- Sits between the two ball bearings of a wall-guide wheel on a wash cart and keeps their inner rings apart.
- Both bearings are 6004: bore 20 mm, width 12 mm, inner ring 27 mm across at its face. Measured from the lower bearing's outer face, the upper bearing's outer face is at 70 mm.
- A fixed 20 mm spindle passes through; the wheel turns round it, with a 36.9 mm bore between the bearings. The wheel's shoulder between their outer rings is 45.75 mm long.
- A cap and an M8 screw clamp both inner rings and whatever lies between them against a shoulder, with up to 10 kN.
- The bearings must not be loaded against each other by that clamping.
- Wash water may get past the seals.
- Each cart has four such wheels: 96 a year.

The clamping force has to pass from ring to ring without touching the balls, so the length matters most: 70 - 2 x 12 = 46 mm, with square ends. A sawn end could tilt a ring, so I turn this from 304 tube and face both ends. The spacer is 0.25 mm longer than the wheel's shoulder, so the clamping can't pull the outer rings against it; I hold the length to ±0.1 mm to keep that gap.

The outside is 25 mm, 1 mm inside the ring's edge all round, so it bears only on the inner ring and stays clear of seals and wheel. The bore is 21 mm, which slides over the spindle with 0.5 mm to spare on each side.

That leaves a 2 mm wall with 145 mm² of section. At 10 kN it carries 69 MPa, well inside what 304 bears.

The model, in FreeCAD:

```python
"""Bearing spacer. Origin: middle of its lower end, 12 mm above the lower bearing's outer face."""

import FreeCAD as App
import Part
from FreeCAD import Vector

GUIDE_HUB_W = 70
BEARING_W = 12
GUIDE_SPACER_D = 25
GUIDE_SPACER_WALL = 2


def disc(d, z0, z1):
    """A round feature from z0 to z1 along the z axis."""
    return Part.makeCylinder(d / 2, abs(z1 - z0), Vector(0, 0, min(z0, z1)))


d = GUIDE_SPACER_D
wall = GUIDE_SPACER_WALL
length = GUIDE_HUB_W - 2 * BEARING_W

result = disc(d, 0, length).cut(disc(d - 2 * wall, 0, length))
Part.show(result)
```
